Two of these turn the legs of a walking toy, one at each end of a cross shaft. Pupils fit them by hand, and refit one half a turn round to change the walk.

Distances outward from the shaft's shoulder:
- Shaft end: 2.8 mm diameter, two flats 2 mm apart, ending at 6.5 mm.
- Crank pin: an M3 × 22 screw, 8 mm from the shaft's axis, head inboard. The links and nut on it end at up to 24.1 mm.
- The pin has its own nut here, 5.5 × 2.4 mm, which must not turn.
- A leg swings with its inner face at 8.0 mm and may touch only that nut.
- On the side away from the pin, another link passes 10.6 mm from the shaft's axis.
- Torque: 93 mN m if one crank takes the whole stall.
- It must stay on while walking.
- 20,000 a year.

The crank has to key to the shaft, hold a nut and come off by hand. Moulded ABS gives all three in one piece.

The arm is 2.8 mm thick with 5 mm end radii. A 6.5 mm hub reaches back to the shoulder, so the whole flatted end drives: 93 / (0.98 × 6.5 × 0.65) = 22 MPa at the flats' edges, which ABS bears. Two flats allow exactly two positions, half a turn apart.

The bore is 0.05 mm loose, so that it slips on. Four crush ribs near the outer face, 2.70 mm across their crests, then grip the 2.8 mm end. I expect about 40 N to pull it off, to be tested.

The outer face lies at 6.95 mm. A hexagonal pocket 1.4 mm deep stops the nut turning and leaves it 1 mm proud, so the leg rubs on the nut and stays clear of the arm.

The part in build123d (millimetres):

```python
"""Crank. Outer face on z = 0, pin toward +x. The shaft's flats drive it and its shoulders stop it; it goes on and off by hand."""

from build123d import *

LEFT, RIGHT = 1, -1
SIDES = (LEFT, RIGHT)
PLAY = 0.2  # of the pin's nut in its pocket, across the flats
DRAFT = 1
LEAD_IN = 0.3
PITCH = {2: 0.4, 2.5: 0.45, 3: 0.5}
NUT = {2: (4, 1.6), 2.5: (5, 2), 3: (5.5, 2.4)}
HOLE = {2: 2.3, 2.5: 2.8, 3: 3.2}
NUT_H = NUT[3][1]
END_PLAY = PITCH[3] / 2  # of a whole pivot: its nut is run down to the strips, then backed off half a turn
STRIP_GAP, PIN_GAP = 0.1, END_PLAY / 5  # its share between two strips, and at each of the five faces on a crank pin
STRIP_T = 3.2
BRACKET_X = 28.6  # outer face
SHAFT_D = 3
SHAFT_L = 61
END_D, END_L, FLATS = 2.8, 6.5, 2
THROW, CRANK_R, CRANK_T, CRANK_HUB_D = 8, 5, 2.8, 6.5
CRANK_POCKET = 1.4  # the pin's nut stands 1 proud, and keeps the middle leg and its rims off the crank
CRANK_FIT = 0.05  # the bore slips on, and four crush ribs hold it with about 40 N
CRUSH_W, CRUSH_L, CRUSH_ANGLE = 0.3, 3, 25
CRUSH_D = 2.7
GUIDE_X = BRACKET_X + STRIP_GAP
MIDDLE_X = GUIDE_X + STRIP_T + STRIP_GAP
CRANK_NUT_X = MIDDLE_X - PIN_GAP  # outer face
CRANK_X = CRANK_NUT_X - NUT_H + CRANK_POCKET  # outer face
CRANK_L = CRANK_X - (SHAFT_L / 2 - END_L)

with BuildPart() as part:
    with BuildSketch():
        with Locations((THROW / 2, 0)):
            SlotCenterToCenter(THROW, 2 * CRANK_R)
    extrude(amount=CRANK_T, taper=DRAFT)
    with BuildSketch(Plane.XY.offset(CRANK_T)):
        Circle(CRANK_HUB_D / 2)
    extrude(amount=CRANK_L - CRANK_T, taper=DRAFT)
    with BuildSketch():
        Circle((END_D + CRANK_FIT) / 2)
        Rectangle(2 * SHAFT_D, FLATS + CRANK_FIT, mode=Mode.INTERSECT)
    extrude(amount=CRANK_L, mode=Mode.SUBTRACT)
    chamfer(part.faces().sort_by(Axis.Z)[-1].inner_wires()[0].edges().filter_by(GeomType.LINE), LEAD_IN / 2)
    with BuildSketch():
        for way in SIDES:
            Rectangle(SHAFT_D, CRUSH_W, rotation=way * CRUSH_ANGLE)
        Circle(CRUSH_D / 2, mode=Mode.SUBTRACT)
    extrude(amount=CRUSH_L)
    with BuildSketch():
        with Locations((THROW, 0)):
            RegularPolygon((NUT[3][0] + PLAY) / 2, 6, major_radius=False)  # holds the pin's nut
    extrude(amount=CRANK_POCKET, mode=Mode.SUBTRACT)
    with Locations((THROW, 0, CRANK_T)):
        Hole(HOLE[3] / 2)

result = part.part
```
